In a camera dolly's pan drive, a stepper turns the camera through a worm at 50:1. This is the worm's wheel.

- Worm: nylon, single start, right-handed, module 0.8, pitch diameter 11 mm, lead angle 4.16°. Its axis crosses at 90°, 25.55 mm from the pan axis.
- The wheel sits on an aluminium hub with a 15.96 mm seat, 6.4 mm long, against a 30 mm flange. The flange has three M3 threads at 11.5 mm radius.
- Torque: 2.3 N·m in use, 5 N·m if the motor stalls.
- PTFE grease, indoor temperatures, quiet running.
- The wheel's height against the worm can be off by a few tenths.
- Needed: 200 a year.

The wheel is of tin bronze (CuSn12), which runs well on greased steel, and it is easy to turn and hob at this volume. Fifty teeth on a 40.1 mm pitch circle give the ratio and the centre distance.

The teeth are cut straight through at the worm's 4.16° and not hollowed around it. Contact is smaller, but the wheel's height no longer matters much. The face is 6.4 mm, the full length of the seat.

At 2.3 N·m the mesh carries 2,300/20 = 115 N. If one tooth takes it all, the root sees about 55 MPa, near the limit for acetal, which is some 65 MPa. A stall's 5 N·m makes that 250 N and 120 MPa, nearly twice that limit, and could break an acetal tooth. Less motor current is no cure: acetal's limit is reached at 2.7 N·m, and a stepper that stalls there has too little left, once running, to turn 2.3 N·m reliably. Tin bronze yields at some 150 MPa, a quarter above the stall's 120. Nylon is no stronger than acetal, so the worm's designer is asked for the same worm in steel, and the drive mustn't be used before that is fitted. The two metals run louder than plastic and wear in on their small contact, so noise and backlash must still be tried at 2.3 N·m. The wheel stays the drive's weak link.

A 16 mm bore centres the wheel. Three 3.4 mm holes take the screws, each carrying 67 N.

CAD program (CadQuery, mm):

```python
"""Pan wheel, of tin bronze CuSn12 for a steel worm."""

from math import acos, atan, cos, degrees, pi, radians, sin, tan
import cadquery as cq

M3_CLEAR = 3.4
PAN_ANGLE = -45
MODULE, TEETH, WORM_D, WHEEL_FACE, BACKLASH, PRESSURE = 0.8, 50, 11, 6.4, 0.04, 20
HELIX = degrees(atan(MODULE / WORM_D))
WHEEL_R = MODULE * TEETH / 2 / cos(radians(HELIX))
PAN_HUB, PAN_WHEEL_SCREW_R = (12, 16, 30), 11.5  # bore, seat, outside


def tooth_half_angle(r, pitch_r, module, backlash):
    """Half the angle that an involute tooth fills at radius r."""
    base = pitch_r * cos(radians(PRESSURE))
    involute = lambda radius: tan(a := acos(min(base / radius, 1))) - a
    return (pi * module / 2 - backlash) / 2 / pitch_r + involute(pitch_r) - involute(r)


def wheel_teeth(z):
    """The worm wheel's toothed outline at height z."""
    radii = (WHEEL_R - 1.25 * MODULE, WHEEL_R, WHEEL_R + MODULE)
    halves = [tooth_half_angle(r, WHEEL_R, 2 * WHEEL_R / TEETH, BACKLASH) for r in radii]
    twist = z * tan(radians(HELIX)) / WHEEL_R
    flank = lambda k, side: [(r * cos(a := twist + 2 * pi * k / TEETH + side * h), r * sin(a)) for r, h in zip(radii, halves)]
    outline = cq.Workplane("XY", origin=(0, 0, z)).moveTo(*flank(0, -1)[0])
    for k in range(TEETH):
        rising, falling = flank(k, -1), flank(k, 1)
        outline = (
            outline.threePointArc(rising[1], rising[2])
            .lineTo(*falling[2])
            .threePointArc(falling[1], falling[0])
            .lineTo(*flank(k + 1, -1)[0])
        )
    return outline.close().val()


def wheel_blank():
    outlines = [wheel_teeth(-WHEEL_FACE / 2), wheel_teeth(WHEEL_FACE / 2)]
    return cq.Workplane(obj=cq.Solid.makeLoft(outlines, True))


def make_pan_wheel():
    """Three screws hold it on its hub"""
    holes = (
        cq.Workplane("XY")
        .circle(PAN_HUB[1] / 2)
        .polarArray(PAN_WHEEL_SCREW_R, PAN_ANGLE + 90, 360, 3)
        .circle(M3_CLEAR / 2)
        .extrude(WHEEL_FACE, both=True)
    )
    return wheel_blank().cut(holes)


result = make_pan_wheel()
```
